At the top of a domed glass lantern, four metal-edged facets run to points round the vertical axis, 90 degrees apart, with open vents between them. This part covers and ties those points and finishes the dome. The facets' upper faces rise toward the axis at 38 degrees to the horizontal along their middles and 36 degrees along their edges; extended, they meet on the axis. The faces themselves end about 3.5 mm short of it. To keep the vents open, the part may be at most 25 mm across. It is not meant as a handle, but someone may lift the loaded lantern by it, which is 26 N. A candle's warm gas passes it. The yearly need is 2,000.

The four points need one surface that fits them all, so the underside is a hollow cone of 107 degrees. Its wall slopes at 36.5 degrees, between the facets' middles and edges, and a thin film of solder takes up the difference. I estimate about 110 mm² of lap, so a 26 N lift puts 26 / 110 = 0.24 MPa on the solder. Warm solder creeps, so this is for accidents only.

I turn it from C360 brass bar, which cuts cleanly, in one chucking with the hollow side out. A 5 mm hole, drilled 7.5 mm deep to its point, lets the boring bar in. The outside is a half ball of 19 mm diameter on a 2 mm straight skirt, 11.5 mm high in all. The cone stops 0.3 mm short of the outside, which leaves a narrow flat land instead of a knife edge.

CAD program (CadQuery, mm):

```python
"""Cap."""

from math import radians, sin, tan
import cadquery as cq

CAP_D = 19
CAP_SKIRT = 2
CAP_LAND = 0.3
CAP_CONE = 107  # the dome's own angle
CAP_HOLE = 5  # drilled for the boring bar
CAP_HOLE_DEPTH = 7.5  # to the drill's point
DRILL_POINT = 118
CAP_HOLLOW = (CAP_D / 2 - CAP_LAND - CAP_HOLE / 2) / tan(radians(CAP_CONE / 2))

r, hole_r = CAP_D / 2, CAP_HOLE / 2
result = (
    cq.Workplane("XZ")
    .moveTo(0, CAP_SKIRT + r)
    .lineTo(0, CAP_HOLE_DEPTH)
    .lineTo(hole_r, CAP_HOLE_DEPTH - hole_r / tan(radians(DRILL_POINT / 2)))
    .lineTo(hole_r, CAP_HOLLOW)
    .lineTo(r - CAP_LAND, 0)
    .lineTo(r, 0)
    .lineTo(r, CAP_SKIRT)
    .threePointArc((r * sin(radians(45)), CAP_SKIRT + r * sin(radians(45))), (0, CAP_SKIRT + r))
    .close()
    .revolve(360, (0, 0, 0), (0, 1, 0))
)
```
